We need the fixed contact of a 600 A, 600 V knife switch, 1,500 a year.

Measure from the blades' pivot: x outward, z up, and sideways from the contact's mid-plane. Two sprung 4 mm blades close over it, one on each face, with 62 N each. Closed, they reach x = 140 and their lower edge is at z = -22. They swing up 34° to open, and the gap must then be at least 25 mm. They break load current, so an arc will burn whatever they leave last.

It stands on an insulating deck at z = -42, held by M8 bolts at x = 123 and 151, 36 mm sideways. A 50 x 6 mm copper strap, its top level with the deck, joins it with M12 bolts at x = 229 and 269 on the same line. Arc-chute cheeks clamp its faces with M6 bolts at x = 156, z = -12 and 8.

The arc should burn metal that does not carry the closed current, so the upper edge slopes. It rises from a toe at x = 103, z = 0 to a horn at x = 143, z = 16. The blades' lower edge clears the toe after about 12° and the horn end after about 15°, so the arc starts there. Fully open, the toe is the nearest point, 35 mm away.

The part is 6 mm ETP copper, laser cut and bent once, with an 8 mm inside radius so the bend does not crack. The foot is 50 mm wide, which gives 300 mm² and 2 A/mm², and runs on past the deck to lap the strap.

The sloping edge is ground at 20° on both faces to a 2 mm land, so it wedges the sprung blades apart as they close. Silver plating keeps the faces and the lap low in resistance. The horn is not replaceable: if it burns away, the whole jaw is changed.

The part in build123d (millimetres):

```python
"""Jaw. The origin is on the blades' pivot; x points outward, y up and z sideways, toward the foot. The mid-plane is at z = 3.
JAW_X, DECK_Z, LAP_XS and LAP_END count from the switch's enclosure, in which the pivot is at AXIS_X, AXIS_Z."""

from math import cos, radians, sin
from build123d import *

AXIS_X = 226
AXIS_Z = 147
COPPER = 6
COPPER_R = 8
BAR_W = 50
DECK_Z = 105
BOLT_XS = (-14, 14)
JAW_X = AXIS_X + 137
JAW_EDGE, JAW_END, JAW_LAND, JAW_BEVEL = ((103, 0), (143, 16)), 171, 2, 20
CHUTE_X = 156
CHUTE_BOLTS = (-12, 8)
LAP_XS = (455, 495)
LAP_END = 515
UPRIGHT = Rot(90, 0, 0)
CUT = Mode.SUBTRACT


def polar(r, angle):
    return r * cos(radians(angle)), r * sin(radians(angle))


def outline(*corners, mode=Mode.ADD):
    """A closed outline; a third number rounds that corner."""
    with BuildSketch() as shape:
        Polygon(*[corner[:2] for corner in corners], align=None)
        for x, y, *radius in corners:
            if radius:
                fillet(shape.vertices().sort_by_distance((x, y, 0))[0], radius[0])
    add(shape.sketch, mode=mode)


def holes(d, points):
    with Locations(*points):
        Circle(d / 2, mode=CUT)


def edge(x, y, heading):
    """A place on the edge of a flat sheet; its y points off the sheet."""
    return Location((x, y, 0), heading - 90)


def fold(place, width, t, r, angle=90):
    """Bends the sheet at an edge, and gives the place where the leg begins."""
    centre = t + r if angle > 0 else -r
    with BuildSketch(place * Pos(0, 0, t / 2) * UPRIGHT) as section:
        Rectangle(width, t)
    revolve(section.sketch, Axis((0, 0, centre), (angle, 0, 0)).located(place), abs(angle))
    return place * Pos(0, 0, centre) * Rot(angle, 0, 0) * Pos(0, 0, -centre)


def terminal_foot(x, width, ends, more=()):
    """Folds the foot below an upright whose origin is at the height of the blades' pivot."""
    place = fold(edge(x, DECK_Z - AXIS_Z + COPPER + COPPER_R, 270), width, COPPER, COPPER_R)
    with BuildSketch(place) as foot:
        outline((-ends[0], 0), (-ends[1], 0), (-ends[1], BAR_W, 3), (-ends[0], BAR_W, 3))
        holes(9, [(bolt, BAR_W / 2) for bolt in BOLT_XS])
        for d, along in more:
            holes(d, [(-along, BAR_W / 2)])
    extrude(foot.sketch, COPPER)


def make_jaw_blank():
    (toe, horn), low = JAW_EDGE, DECK_Z - AXIS_Z + COPPER + COPPER_R
    with BuildPart() as jaw:
        with BuildSketch():
            outline((toe[0], low), (JAW_END, low), (JAW_END, horn[1], 3), horn, toe)
            holes(6.6, [(CHUTE_X, z) for z in CHUTE_BOLTS])
        extrude(amount=COPPER)
        terminal_foot(JAW_X - AXIS_X, JAW_END - toe[0], (toe[0] + AXIS_X - JAW_X, LAP_END - JAW_X), [(13.5, x - JAW_X) for x in LAP_XS])
    return jaw.part


toe, horn = (Vector(*point) for point in JAW_EDGE)
with BuildPart() as jaw:
    add(make_jaw_blank())
    with BuildSketch(Plane(toe + (0, 0, COPPER / 2), x_dir=(0, 0, 1), z_dir=horn - toe)):
        run, rise = polar(7, JAW_BEVEL)
        for k in (-1, 1):
            outline((k * JAW_LAND / 2, 0), (k * (JAW_LAND / 2 + rise), run), (k * COPPER, 0))
    extrude(amount=70, both=True, mode=CUT)

result = jaw.part
```
